- Encloses a valve solenoid's winding and yoke as one exchangeable coil, IP65, with copper at up to 130 °C.
- Datum: the valve body's end face and the tube's axis.
- The 20 mm tube has a hexagonal collar, 24 mm across flats and 3 mm thick, on the body. The yoke must press on it.
- Yoke: 42.2 mm diameter, from 3 to 50.4 mm.
- A 29 × 2 mm O-ring seals to the body. A 3 mm pin, standing out 3 mm, stops rotation; it is 18.5 mm sideways and 15 mm below the axis.
- At 53.2 mm a nut with a 33 mm flange and a 20 × 1.5 mm O-ring clamps the coil with about 1,000 N.
- Plug: 28 mm square gasket, 36 mm above the axis, centred at 16.2 mm, round an M3 insert and three blades with 2.5 mm holes.
- A 22 × 15 mm label must be visible.
- Room: valves stand at 50 mm pitch; the manifold is 27 mm below the axis.
- 40,000 a year.

The winding has to be sealed, held and cooled at once, so the casing is moulded directly over the wound unit. BMC is a thermoset: it flows round the wire, then stays rigid at 130 °C. It also carries heat better than the air it replaces.

The casing is 45 mm wide, which leaves 5 mm between neighbours at 50 mm pitch. Its wall is about 1.25 mm at the yoke's sides and 2.4 mm below it.

At the front, a 28.2 mm recess, 2.8 mm deep, lets the collar reach the yoke. The casing itself stays 0.2 mm off the body. A 33 mm step, 1.4 mm deep, therefore squeezes the 2 mm O-ring to 1.6 mm. A 3.3 mm hole takes the pin.

The rear face is flat for the nut and its seal. A pedestal, 28 mm wide and 30 mm long on top, supports the whole plug gasket. Compound fills the blades' holes and locks them in. Behind the plug the pedestal slopes down, with a 0.3 mm recess for the label. The recess is 23 × 16 mm at its mouth, and its 30° sides narrow the floor to 22.65 × 15.65 mm, so the 22 × 15 mm label lies flat with about 0.3 mm to spare all round. A mouth of the label's own size would leave a floor of only 21.65 × 14.65 mm, 0.35 mm too small each way.

The part in build123d (millimetres):

```python
"""Coil casing. x runs outward from its front face, which stands 0.2 mm off the valve body's end face; z runs up from the tube's axis."""

from math import radians, tan
from build123d import *

DRAFT = 0.5
SLOPE = tan(radians(DRAFT))
EDGE = 0.4  # chamfer at the tips of the power blades' tangs
DOWEL_D = 3
DOWEL_L = 8
DOWEL_IN = 5
DOWEL_YZ = (18.5, -15)
M3 = 3
COIL_L, COIL_W, COIL_H, COIL_SIDE, COIL_FLAT, COIL_EDGE = 53, 45, 47, 34, 16, 0.8
PEDESTAL_W, PEDESTAL_Z, PEDESTAL_L, RAMP_X, RAMP_Z = 28, 36, 30, 49, 27.5
LABEL, LABEL_DEPTH, LABEL_ROOM = (15, 22), 0.3, 1  # the recess's mouth is larger by this room, so the label fits between its sloping sides
PLUG_X = 16
COIL_BORE, SKIN, COLLAR_ROOM_D = 20.2, 2.8, 28.2
COIL_SEAT_D = 33
COIL_SEAT_H = 1.4
SHELL_BORE, SHELL_T, SHELL_L, SHELL_ARC = 38.2, 2, COIL_L - 2 * SKIN, 332  # the yoke's shell is open along the top
DISC_D, DISC_T = SHELL_BORE + 0.08, 4  # the yoke's ends
BOBBIN_X = SKIN + DISC_T
BOBBIN_L = COIL_L - 2 * BOBBIN_X
BARREL_D, FLANGE_D, FRONT_T, REAR_T, FLANGE_R = 22.4, 35.8, 2.2, 1.2, 0.5
STALK_W, HEAD_Z, HEAD_H, POST_W, POST_PITCH = 8, 21.3, 2, 1.6, 10  # the bobbin's head and its two tie-off posts
HOLDER, HOLDER_L, HOLDER_SLOT = (3, 5), 4.5, 2.4  # its pockets for the power blades
TANG_Z, TANG_W, TANG_ARM, TANG_X = 24, 2.48, 4, BOBBIN_X + FRONT_T - 0.25
WINDING_D = 35.6
LEAD_W, LEAD_PITCH, LEAD_LAP = 1, 4, 3
BLADE_W, BLADE_T, BLADE_R, BLADE_OUT = 6.3, 0.8, 9, 12  # ISO 4400 form A
BLADE_TOP, BLADE_TIP = PEDESTAL_Z + BLADE_OUT, 1
ANCHOR_D, ANCHOR_Z = 2.5, 31  # the casing keys into this hole of each blade
EARTH_TOP = BLADE_TOP + 1  # the earth makes first and breaks last
EARTH_Z, EARTH_FOOT = 20.5, 12.5  # the earth blade's tail runs over the winding to the yoke
EARTH_REACH = COIL_L - SKIN + BLADE_T / 2 - PLUG_X - BLADE_R
INSERT_D, INSERT_L = 4, 6
UP = (Align.CENTER, Align.CENTER, Align.MIN)
ABOVE = (Align.CENTER, Align.MIN)
CUT = Mode.SUBTRACT


def rod(d, z0, z1, mode=Mode.ADD):
    """A round step about z, at the current locations."""
    with Locations((0, 0, z0)):
        Cylinder(d / 2, z1 - z0, align=UP, mode=mode)


def make_sleeve(outside, inside, length):
    """A plain ring."""
    with BuildPart() as sleeve:
        rod(outside, 0, length)
        rod(inside, 0, length, CUT)
    return sleeve.part


def winding_room(d):
    """The room between the bobbin's flanges, out to d; their inner faces have draft."""
    lean, rear = (d - BARREL_D) * SLOPE, BOBBIN_L - REAR_T
    with BuildPart() as room:
        with BuildSketch(Plane.XZ) as section:
            Polygon((BARREL_D / 2, FRONT_T), (d / 2, FRONT_T - lean), (d / 2, rear + lean), (BARREL_D / 2, rear), align=None)
            fillet(section.vertices().group_by(Axis.X)[0], FLANGE_R)
        revolve(axis=Axis.Z)
    return room.part


def lead_slots(top):
    """Slots in the front flange: the wire's start comes up from the barrel behind the layers, its finish from the last layer."""
    with BuildPart() as slots:
        with BuildSketch(Plane.XY.offset(FRONT_T)):
            for x, foot in ((-LEAD_PITCH / 2, BARREL_D / 2), (LEAD_PITCH / 2, WINDING_D / 2 - LEAD_LAP)):
                with Locations((x, foot)):
                    Rectangle(LEAD_W, top - foot, align=ABOVE)
        extrude(amount=-LEAD_W)
    return slots.part


def make_bobbin():
    """z = 0 is the front flange's face; its head rises along y through the yoke's open seam."""
    bore = COIL_BORE / 2
    mouth = bore + BOBBIN_L / 2 * SLOPE
    with BuildPart() as bobbin:
        with BuildSketch(Plane.XZ):
            Polygon((mouth, 0), (FLANGE_D / 2, 0), (FLANGE_D / 2, BOBBIN_L), (mouth, BOBBIN_L), (bore, BOBBIN_L / 2), align=None)
        revolve(axis=Axis.Z)
        with BuildSketch():
            with Locations((0, BARREL_D / 2)):
                Rectangle(STALK_W, HEAD_Z - BARREL_D / 2, align=ABOVE)
            with Locations((0, HEAD_Z)):
                Rectangle(2 * BLADE_R - HOLDER[0] / 2, HEAD_H, align=ABOVE)
                with GridLocations(POST_PITCH, 0, 2, 1):
                    Rectangle(POST_W, HOLDER[1], align=ABOVE)
        extrude(amount=FRONT_T)
        with BuildSketch(Plane.XY.offset(FRONT_T)):
            with Locations((0, TANG_Z)), GridLocations(2 * BLADE_R, 0, 2, 1):
                Rectangle(*HOLDER)
        extrude(amount=-HOLDER_L, taper=DRAFT)
        with Locations((0, TANG_Z)), GridLocations(2 * BLADE_R, 0, 2, 1):
            Box(BLADE_T, HOLDER_SLOT, 2 * HOLDER_L, mode=CUT)
        add([winding_room(2 * FLANGE_D), lead_slots(TANG_Z)], mode=CUT)
    return bobbin.part


def make_winding():
    """The wound copper under its tape, and its two ends, which run from the slots by the posts to the blades."""
    with BuildPart() as winding:
        add([winding_room(WINDING_D), lead_slots(TANG_Z + LEAD_W / 2)])
        with BuildSketch(Plane.XZ.offset(-TANG_Z)):
            slot, blade, near = (LEAD_PITCH - LEAD_W) / 2, BLADE_R - BLADE_T / 2, FRONT_T - LEAD_W / 2
            Polygon((slot, near), (blade, near), (blade, near + LEAD_LAP), (blade - LEAD_W, near + LEAD_LAP),
                    (blade - LEAD_W, near + LEAD_W), (slot, near + LEAD_W), align=None)
            mirror(about=Plane.YZ)
        extrude(amount=LEAD_W / 2, both=True)
        add(make_bobbin(), mode=CUT)
    return winding.part


def make_yoke_shell():
    """Its open seam faces y."""
    with BuildPart() as shell:
        with BuildSketch(Plane.XZ.rotated((0, 0, 270 - SHELL_ARC / 2))):
            with Locations((SHELL_BORE / 2, 0)):
                Rectangle(SHELL_T, SHELL_L, align=Align.MIN)
        revolve(axis=Axis.Z, revolution_arc=SHELL_ARC)
    return shell.part


def make_yoke_disc():
    return make_sleeve(DISC_D, COIL_BORE, DISC_T)


def blade_outline(foot, tip):
    half = [(BLADE_W / 2, foot), (BLADE_W / 2, tip - BLADE_TIP), (BLADE_W / 2 - BLADE_TIP, tip)]
    return half + [(-x, y) for x, y in half[::-1]]


def power_outline():
    """The blade, its arm, and the tang that is pressed into the bobbin up to the arm's shoulder."""
    shoulder = TANG_X - PLUG_X
    tip = shoulder - HOLDER_L
    half = [(shoulder, TANG_ARM / 2), (shoulder, TANG_W / 2), (tip + EDGE, TANG_W / 2), (tip, TANG_W / 2 - EDGE)]
    return blade_outline(-TANG_ARM / 2, BLADE_TOP - TANG_Z)[:-1] + [(-BLADE_W / 2, TANG_ARM / 2)] + half + [(x, -y) for x, y in half[::-1]]


def make_power_blade():
    """The blade rises along y; y = 0 is the middle of its tang."""
    with BuildPart() as blade:
        with BuildSketch():
            Polygon(*power_outline(), align=None)
            with Locations((0, ANCHOR_Z - TANG_Z)):
                Circle(ANCHOR_D / 2, mode=CUT)
        extrude(amount=BLADE_T / 2, both=True)
    return blade.part


def make_earth_blade():
    """x = 0 is the middle of the blade, z = 0 the coil's axis."""
    with BuildPart() as blade:
        with BuildLine(Plane.XZ) as path:
            FilletPolyline((0, EARTH_TOP), (0, EARTH_Z), (EARTH_REACH, EARTH_Z), (EARTH_REACH, EARTH_FOOT), radius=1.5 * BLADE_T)
        with BuildSketch(Plane.XY.offset(EARTH_TOP)):
            Rectangle(BLADE_T, BLADE_W)
        sweep(path=path.wire())
        chamfer(blade.edges().filter_by(Axis.X).group_by(Axis.Z)[-1], BLADE_TIP)
        with Locations(Plane.YZ), Locations((0, ANCHOR_Z)):
            rod(ANCHOR_D, -BLADE_T, BLADE_T, CUT)
    return blade.part


def make_insert():
    with BuildPart() as bush:
        rod(INSERT_D, -INSERT_L, 0)
        rod(M3, -INSERT_L, 0, CUT)
    return bush.part


BOBBIN_PLACE, SHELL_PLACE = (Location(Plane.YZ.offset(x)) for x in (BOBBIN_X, SKIN))
DISC_PLACES = [Location(Plane.YZ.offset(x)) for x in (SKIN, COIL_L - BOBBIN_X)]
BLADE_PLACES = [Pos(PLUG_X, side * BLADE_R, TANG_Z) * Rot(90, 0, 0) for side in (1, -1)]
EARTH_PLACE = Pos(PLUG_X + BLADE_R, 0, 0)
PLUG_SEAT = Pos(PLUG_X, 0, PEDESTAL_Z)


def wound_unit():
    """All that the casing is moulded over, in the coil's coordinates."""
    with BuildPart() as bobbin:
        add(make_bobbin())
        with Locations((FLANGE_D / 2, 0, 0)):  # the stub of its gate
            Box(0.5, 3, FRONT_T, align=UP)
    return [BOBBIN_PLACE * bobbin.part, BOBBIN_PLACE * make_winding(), EARTH_PLACE * make_earth_blade(), SHELL_PLACE * make_yoke_shell(),
            *[place * make_yoke_disc() for place in DISC_PLACES], *[place * make_power_blade() for place in BLADE_PLACES],
            PLUG_SEAT * make_insert()]


def coil_outside():
    """The moulded coil as one solid; its die parts along the upper edge of the sides."""
    side, foot = COIL_SIDE / 2, PEDESTAL_W / 2 + (PEDESTAL_Z - COIL_SIDE / 2) * 2 * SLOPE
    with BuildPart() as coil:
        with BuildSketch(Plane.YZ):
            Polygon((0, -COIL_H / 2), (COIL_FLAT / 2, -COIL_H / 2), (COIL_W / 2 - COIL_SIDE * SLOPE, -side), (COIL_W / 2, side),
                    (COIL_FLAT / 2, COIL_H / 2), (0, COIL_H / 2), align=None)
            mirror(about=Plane.YZ)
        extrude(amount=COIL_L)
        fillet(coil.edges().group_by(Axis.X)[-1], COIL_EDGE)
        with BuildPart() as pedestal:
            with BuildSketch(Plane.XZ):
                Polygon((0, side), (RAMP_X + 0.3, side), (RAMP_X, RAMP_Z), (PEDESTAL_L, PEDESTAL_Z), (0, PEDESTAL_Z), align=None)
            extrude(amount=foot, both=True)
            with BuildSketch(Plane.YZ):
                Polygon((-foot, side), (foot, side), (PEDESTAL_W / 2, PEDESTAL_Z), (-PEDESTAL_W / 2, PEDESTAL_Z), align=None)
            extrude(amount=COIL_L, mode=Mode.INTERSECT)
            ramp = pedestal.faces().sort_by(Axis.Z)[-2]
            with BuildSketch(Plane(ramp.center(), (0, 1, 0), ramp.normal_at())):
                RectangleRounded(LABEL[1] + LABEL_ROOM, LABEL[0] + LABEL_ROOM, 1)
            extrude(amount=-LABEL_DEPTH, taper=30, mode=CUT)
        with Locations(Plane.YZ):
            rod(COIL_BORE, 0, COIL_L, CUT)
            rod(COLLAR_ROOM_D, 0, SKIN, CUT)
            rod(COIL_SEAT_D, 0, COIL_SEAT_H, CUT)
            with Locations(DOWEL_YZ):
                rod(DOWEL_D + 0.3, 0, DOWEL_L - DOWEL_IN + 0.5, CUT)
        with Locations(PLUG_SEAT):
            rod(M3, -INSERT_L, 0, CUT)
    return coil.part


with BuildPart() as casing:
    add(coil_outside())
    with Locations(Plane.YZ):
        rod(BARREL_D - 1, BOBBIN_X, COIL_L - BOBBIN_X, CUT)
    for inner in wound_unit():
        add(inner, mode=CUT)

result = casing.part
```
